Design the lower shaft bearing of a pneumatic actuator. It must also guide two pistons. Datum: where the 50 mm cylinder bore crosses the shaft's axis; depths run down the shaft.

- Body: a 22 mm hole runs down from the bore. The part enters along the bore.
- Shaft: 16.96 mm across to depth 18, coned to 18.96 mm at 19, then a 21.5 mm collar at 29.5.
- Yoke: a disc 48 mm across turns above, its face at depth 6. It is slid in along the bore afterwards.
- Pistons: their flat rails slide along the bore, 9.85 mm either side of the shaft. Each presses inward with up to 1.6 kN, from opposite sides. The load comes from rollers that travel 15.3 mm either way. The crowns come within 25 mm of the shaft's axis. Each rail begins 2.5 mm before its crown, at a step that juts 1.1 mm further inward and so comes within 22.5 mm.

It runs greased, from -20 to 80 °C. Quantity: 6,000 a year.

One acetal moulding does both jobs: a round head bears the shaft, and a long shoe guides the rails.

The shoe is 19.5 mm wide at its widest, to run between rails 19.7 mm apart, and 44 mm long, so it reaches past both rollers and stays 0.5 mm short of the steps at the crowns. It is cored to walls of about 2.2 mm; between the shaft's way and the rails only 1.0 mm is left, and between the journal and the cored pockets 1.2 mm. Cross walls stay in, because they carry the thrust straight from one rail to the other. Its back is a saddle that fits the bore and lines the shoe up. Chamfered ends lead the yoke in.

The head is moulded 22.08 mm for the 22 mm hole. Six crush ribs stand 0.1 mm higher and still grip where the plastic has shrunk.

The bore is stepped with the shaft: 17.12 mm, then 19.12 mm for the journal. The head ends at depth 29.25, leaving the collar 0.25 mm of float.

CAD program (CadQuery, mm):

```python
"""Lower bush, drawn upside down: z is the depth below the cylinder bore's axis. COLLAR_TOP and JOURNAL_TOP are heights, and so negative.

Its bore is stepped: it clears the shaft's 16.96 mm part, and carries the 18.96 mm journal.
"""

import cadquery as cq
from math import radians, tan

BORE = 50
SEAT_D = 22
SEAT_TOP = 27.5
COUNTERSINK = 0.3
YOKE_BORE = 17
YOKE_THICK = 12
COLLAR_TOP = -29.5
JOURNAL_D = 19
JOURNAL_TOP = -19
BUSH_PLAY, BUSH_NOSE, END_FLOAT, BUSH_DRAFT = 0.12, 0.8, 0.25, 0.6
BUSH_PRESS, CRUSH_RIBS, CRUSH_RIB_R, CRUSH = 0.08, 6, 0.6, 0.1  # the ribs still grip the seat where the head has shrunk below it
BUSH_PARTING, BUSH_SHOULDER = 22.3, 18
SHOE_WIDTH, SHOE_LENGTH, SHOE_CORNER_R, SHOE_LEAD, SADDLE_PLAY = 19.5, 44, 1.5, 1, 0.15
SHOE_WALL, SHOE_HUB_D, SHOE_RIB_Y, SHOE_POCKET_TOP = 2.2, 21.2, 13.4, 22


def slope(angle):
    return tan(radians(angle))


SHOE_Z = YOKE_THICK / 2 + END_FLOAT


def outline(corners):
    """A closed outline through (u, v) or (u, v, corner radius)."""
    shape = cq.Sketch().polygon([c[:2] for c in [*corners, corners[0]]])
    for u, v, r in (c for c in corners if len(c) == 3):
        shape = shape.vertices(cq.NearestToPointSelector((u, v, 0))).fillet(r).reset()
    return shape


def turned(corners):
    """The solid of revolution about z of an outline in (radius, z)."""
    return cq.Workplane("XZ").placeSketch(outline(corners)).revolve(360, (0, 0, 0), (0, 1, 0))


def shoe_pocket(start, end):
    """Cores a shoe from the yoke's side, between its hub, its cross rib and its end wall."""
    sections = []
    for z in (SHOE_Z, SHOE_POCKET_TOP):
        lean = (z - SHOE_Z) * slope(BUSH_DRAFT)
        section = (
            cq.Sketch()
            .push([(0, (start + end) / 2)])
            .rect(SHOE_WIDTH - 2 * (SHOE_WALL + lean), end - start - 2 * lean)
            .reset()
            .circle(SHOE_HUB_D / 2 + lean, mode="s")
            .reset()
            .vertices()
            .fillet(1 - lean)
            .reset()
        )
        sections.append(section.moved(cq.Location(cq.Vector(0, 0, z))))
    return cq.Workplane("XY").placeSketch(*sections).loft().faces(">Z").edges().fillet(0.5)


def bush(top, bore):
    """A round head, pushed tight into the body's seat, on a shoe that reaches past both rollers. bore is the shaft's way, in (radius, z) upward.

    The two pistons' rails press the shoe from opposite sides, and its cross walls pass that thrust from one to the other.
    Its saddle lies in the cylinder bore and lines it up with the rails.
    """
    r, end = (SEAT_D + BUSH_PRESS) / 2, SHOE_LENGTH / 2
    waist = r - (BUSH_PARTING - BUSH_SHOULDER) * slope(BUSH_DRAFT)
    head = turned([(0, BUSH_SHOULDER - 2), (waist - 2, BUSH_SHOULDER - 2), (waist, BUSH_SHOULDER), (r, BUSH_PARTING), (r, SEAT_TOP - BUSH_NOSE), (r - BUSH_NOSE * slope(30), top), (0, top)])
    rib = turned([(0, BUSH_PARTING), (CRUSH_RIB_R, BUSH_PARTING), (CRUSH_RIB_R, SEAT_TOP - 2 * BUSH_NOSE), (CRUSH_RIB_R - 2 * CRUSH, SEAT_TOP - BUSH_NOSE), (0, SEAT_TOP - BUSH_NOSE)])
    ribs = (
        cq.Workplane("XY")
        .polarArray(r + CRUSH - CRUSH_RIB_R, 0, 360, CRUSH_RIBS)
        .eachpoint(lambda loc: rib.val().moved(loc))
    )
    shaft_way = turned([(0, SHOE_Z), *bore, (0, top)])
    pockets = [shoe_pocket(0, SHOE_RIB_Y), shoe_pocket(SHOE_RIB_Y + SHOE_WALL, end - SHOE_WALL)]
    side = outline([(SHOE_LEAD - end, SHOE_Z), (end - SHOE_LEAD, SHOE_Z), (end, SHOE_Z + SHOE_LEAD), (end + 1, top), (-end - 1, top), (-end, SHOE_Z + SHOE_LEAD)])  # leads the yoke in
    piece = (
        cq.Workplane("XY", origin=(0, 0, BUSH_PARTING))
        .placeSketch(cq.Sketch().rect(SHOE_WIDTH, SHOE_LENGTH).vertices().fillet(SHOE_CORNER_R).reset())
        .extrude(BUSH_PARTING - SHOE_Z, both=True, taper=BUSH_DRAFT)
        .intersect(cq.Workplane("YZ").placeSketch(side).extrude(SHOE_WIDTH, both=True))
        .intersect(cq.Workplane("XZ").circle(BORE / 2 - SADDLE_PLAY).extrude(SHOE_LENGTH / 2 + 1, both=True))
        .union(head)
        .union(ribs)
    )
    for pocket in pockets:
        piece = piece.cut(pocket).cut(pocket.rotate((0, 0, 0), (0, 0, 1), 180))
    return piece.cut(shaft_way)


r, journal, edge = (YOKE_BORE + BUSH_PLAY) / 2, (JOURNAL_D + BUSH_PLAY) / 2, COUNTERSINK
top, step, lean = -COLLAR_TOP - END_FLOAT, -JOURNAL_TOP - 2 * END_FLOAT, slope(BUSH_DRAFT)
mouth, neck = journal + (top - step) * lean, step - journal + r

result = bush(top, [(r, SHOE_Z), (r + (neck - SHOE_Z) * lean, neck), (journal, step, 1), (mouth, top - edge), (mouth + edge, top)])
```
